On top of a grinder's column sits a round worm gear housing that needs a lid, flush with its rim, to keep dust out and oil in. Taken from the housing's axis, the recess is 118 mm across and 6 mm deep, its ledge starts at 92 mm diameter, and M4 holes lie in the ledge at 53 mm radius, at -10°, 165° and 265°. An M6 oil cup must stand over the drilled screw on the axis, and an M6 filler plug with a 4.5 mm dipstick must pass between the worm wheel, 72 mm across, and the 92 mm wall, away from the worm at 90°. Yearly need: 200.

A flat disc with a few holes is cut from 6 mm S235 plate, with 1 mm left on the radius for finishing, and then painted on top only. The rim and the threads are masked, since a usual coat, 0.06 to 0.1 mm thick, would take up most or all of the gap round the disc. The plate fills the recess, so its top comes flush as it is.

The disc is 117.8 mm across and drops in with 0.1 mm all round. The three M4 heads are sunk 4.5 mm and disappear below the surface, which leaves 1.5 mm of plate under each; that is enough for a lid without pressure.

The filler's hole lies at 42 mm radius and 193°. There the dipstick clears the wheel by about 3.7 mm and the wall by 1.7 mm, well away from the worm. Six millimetres of plate also give both M6 threads a full diameter of depth, with no welded boss.

The part in build123d (millimetres):

```python
"""Gear lid. z = 0 is the height of the worm's axis, 24 mm below the housing's rim."""

import math
from collections import namedtuple
from build123d import *

RIGHT = (1, 0, 0)
BACK = (0, 1, 0)
UP = (0, 0, 1)
DOWN = (0, 0, -1)
HERE = Location()
CUT = Mode.SUBTRACT
STANDING = (Align.CENTER, Align.CENTER, Align.MIN)
Screws = namedtuple("Screws", "kind d length grip way seats")
CAP = "ISO4762"
CLEARANCE = {4: 4.5, 5: 5.5, 6: 6.6, 8: 9, 10: 11, 12: 13.5}
CAP_HEAD = {4: 7, 5: 8.5, 6: 10, 8: 13, 10: 16, 12: 18}


def facing(point, way, across=None):
    """The place at a point whose z looks along way."""
    return Plane(point, x_dir=across or (BACK if abs(way[0]) > 0.9 else RIGHT), z_dir=way).location


def polar(radius, degrees):
    return radius * math.cos(math.radians(degrees)), radius * math.sin(math.radians(degrees))


GEARBOX_Z = (-41, 24)
LID_SCREWS = Screws(CAP, 4, 10, 1.5, UP, [(*polar(53, a), GEARBOX_Z[1] - 4.5) for a in (-10, 165, 265)])
FILLER_AT = polar(42, 193)


def rod(d, start, way, length, mode=Mode.ADD):
    with Locations(Plane(start, z_dir=way).location):
        Cylinder(d / 2, length, align=STANDING, mode=mode)


def spun(corners, mode=Mode.ADD, at=HERE, r=0):
    """A section of (diameter, z) turned about z."""
    with BuildPart() as feature:
        with BuildSketch(Plane.XZ) as section:
            Polygon(*[(d / 2, z) for d, z in corners], align=None)
            if r:
                fillet([v for v in section.vertices() if v.X > 0], r)
        revolve(axis=Axis.Z)
    add(at * feature.part, mode=mode)


def steps(start, *lengths, mode=Mode.ADD, at=HERE, lead=0):
    """A stepped shaft or bore along z from start: (diameter, up to z), ...; lead chamfers both ends."""
    corners = []
    for d, end in lengths:
        corners += [(d, start), (d, end)]
        start = end
    (d0, z0), (d1, z1) = corners[0], corners[-1]
    if lead:
        corners = [(d0 - 2 * lead, z0), (d0, z0 + lead), *corners[1:-1], (d1, z1 - lead), (d1 - 2 * lead, z1)]
    spun([(0, z0), *corners, (0, z1)], mode, at)


def bore(start, *lengths, at=HERE):
    steps(start, *lengths, mode=CUT, at=at)


def places(screws, *frames):
    return [frame * facing(seat, screws.way) for frame in frames or [HERE] for seat in screws.seats]


def clearance(screws, *frames, sink=0):
    """Clearance holes under the heads, and counterbores over them."""
    with Locations(*places(screws, *frames)):
        bore(-screws.grip, (CLEARANCE[screws.d], 0), *([(CAP_HEAD[screws.d] + 1.5, sink)] if sink else []))


top = GEARBOX_Z[1]
with BuildPart() as lid:
    steps(top - 6, (117.8, top))
    for at in ((0, 0), FILLER_AT):
        rod(6, (*at, top), DOWN, 6, CUT)
    clearance(LID_SCREWS, sink=5)

result = lid.part
```
